Inside the 146 mm bore of a turntable bearing, a camera looks straight up to read a label under a warehouse rack, and this piece carries it and closes the bore against falling dirt. On the turning axis as datum, three posts with M4 threads stand at 67.5 mm radius, at 75, 195 and 315 degrees, and end 10 mm above the plate below; the camera, 85 g and 40 mm square, hangs beneath with its front face level with the posts' ends, a 26 mm lens in the middle and M3 threads at (−15, −15) and (15, 15). The bearing's inner ring does not turn against the posts. One is fitted to each of 200 vehicles a year.

The posts' ends and the camera's front share one level, so a flat disc serves both, with no bend. It is laser-cut from 1.9 mm DC01 and powder coated black.

The disc is 145 mm in diameter. That leaves 0.5 mm all round in the bore, little enough to stop screws and coarse grit, and it can still be lifted out after three M4 screws are undone. The ring stands still beside it, so a narrow gap is safe.

The lens gets a 26.6 mm hole. Two 3.4 mm holes on a diagonal hold the camera, which is enough for 85 g and stops it from turning. The post holes are 4.5 mm; 2.75 mm of metal remains between them and the rim, which suffices because they carry only the tray and the camera.

CAD program (build123d, mm):

```python
"""Camera tray."""

import math
from build123d import *

UP, DOWN = (Align.CENTER, Align.CENTER, Align.MIN), (Align.CENTER, Align.CENTER, Align.MAX)
CLEAR = {2.5: 2.9, 3: 3.4, 4: 4.5, 5: 5.5, 6: 6.6, 8: 9}  # clearance holes
SHEET = 1.9
CAMERA_PITCH = 30
LENS_D = 26
CAMERA_TRAY_D = 145
CAMERA_POST_R = 67.5


def polar(r, count, turn=0, at=(0, 0)):
    return [(at[0] + r * math.cos(a), at[1] + r * math.sin(a)) for a in (math.radians(turn + 360 * k / count) for k in range(count))]


def rectangle(dx, dy, at=(0, 0)):
    return [(at[0] + i * dx / 2, at[1] + j * dy / 2) for i, j in ((-1, -1), (1, -1), (1, 1), (-1, 1))]


def bore(places, d, deep):
    """Holes in the part being built, from each place down its z axis."""
    with Locations(*places):
        Cylinder(d / 2, deep, align=DOWN, mode=Mode.SUBTRACT)


def level(points, z):
    return [(x, y, z) for x, y in points]


CAMERA_POSTS = polar(CAMERA_POST_R, 3, 75)
CAMERA_HOLES = rectangle(CAMERA_PITCH, CAMERA_PITCH)[::2]

with BuildPart() as tray:
    Cylinder(CAMERA_TRAY_D / 2, SHEET, align=UP)
    for points, d in [([(0, 0)], LENS_D + 0.6), (CAMERA_HOLES, CLEAR[3]), (CAMERA_POSTS, CLEAR[4])]:
        bore(level(points, SHEET), d, SHEET)

result = tray.part
```
